A transformer's coil is wound first and the core is laced through it afterwards. This innermost layer is what the first winding is wound on, and it keeps that winding off the core. The core's leg measures 110 x 175 mm with square edges, and its window is 230 mm high; take the leg's centre as datum. The first winding is copper foil 200 mm wide, centred in the height, at no more than 120 V to the earthed core. The finished coil is baked into one block and then lives in hot mineral oil. Output is 1,200 coils a year.

At 120 V almost any paper insulates well enough; what matters is a firm shell of the right shape. I wind it from epoxy-dotted insulating paper on a rectangular mandrel, and the bake bonds its turns to each other and to the foil.

The bore is 113 x 178 mm, which leaves 1.5 mm on every side for lacing the core's strip through. Its corners have a 3 mm radius, small enough to clear the leg's square edges. The wall is 3 mm, so the foil bends round 6 mm corners instead of a sharp edge.

It is 220 mm high. That leaves 5 mm to the core at each end, and the tube stands 10 mm past the foil's edges, so the creepage path runs along paper.

CAD program (build123d, mm):

```python
"""Coil former."""

from build123d import *

COIL_H = 220
FORMER_X = 113
FORMER_Y = 178
FORMER_R = 3
BUILD = {"former": 3, "inner LV": 12, "inner duct": 4, "inner barrier": 3, "HV": 42, "outer duct": 4, "outer barrier": 3, "outer LV": 12, "wrap": 1}
INSIDE = {name: sum(list(BUILD.values())[:k]) for k, name in enumerate(BUILD)}
LEAD_W = 30
LEAD_T = 4
FRONT_BULGE, REAR_BULGE = {"inner LV": 2 * LEAD_T, "outer LV": 2 * LEAD_T}, {"HV": 4}


def coil_reach(layer, share):
    """How far a layer lies out from the former's bore at the sides, in front and behind; share: from 0 at its inside to 1 at its outside."""
    under = list(BUILD)[:list(BUILD).index(layer)]
    return [INSIDE[layer] + sum(bulge.get(name, 0) for name in under) + share * (BUILD[layer] + bulge.get(layer, 0)) for bulge in ({}, FRONT_BULGE, REAR_BULGE)]


def coil_ring(layer):
    with BuildSketch() as ring:
        for share, mode in ((1, Mode.ADD), (0, Mode.SUBTRACT)):
            side, front, rear = coil_reach(layer, share)
            with Locations((0, (rear - front) / 2)):
                RectangleRounded(FORMER_X + 2 * side, FORMER_Y + front + rear, FORMER_R + side, mode=mode)
    return ring.sketch


def lead_y(layer, start):
    """The middle of the bar on the first or last turn of an LV winding, from the coil's axis."""
    return -FORMER_Y / 2 - (coil_reach(layer, 0)[1] + LEAD_T / 2 if start else coil_reach(layer, 1)[1] - LEAD_T / 2)


layer = "former"
height = COIL_H
leads = ()

with BuildPart() as tube:
    with BuildSketch():
        add(coil_ring(layer))
        for x, start in leads:
            with Locations((x, lead_y(layer, start))):
                Rectangle(LEAD_W + 0.4, LEAD_T, mode=Mode.SUBTRACT)
    extrude(amount=height / 2, both=True)

result = tube.part
```
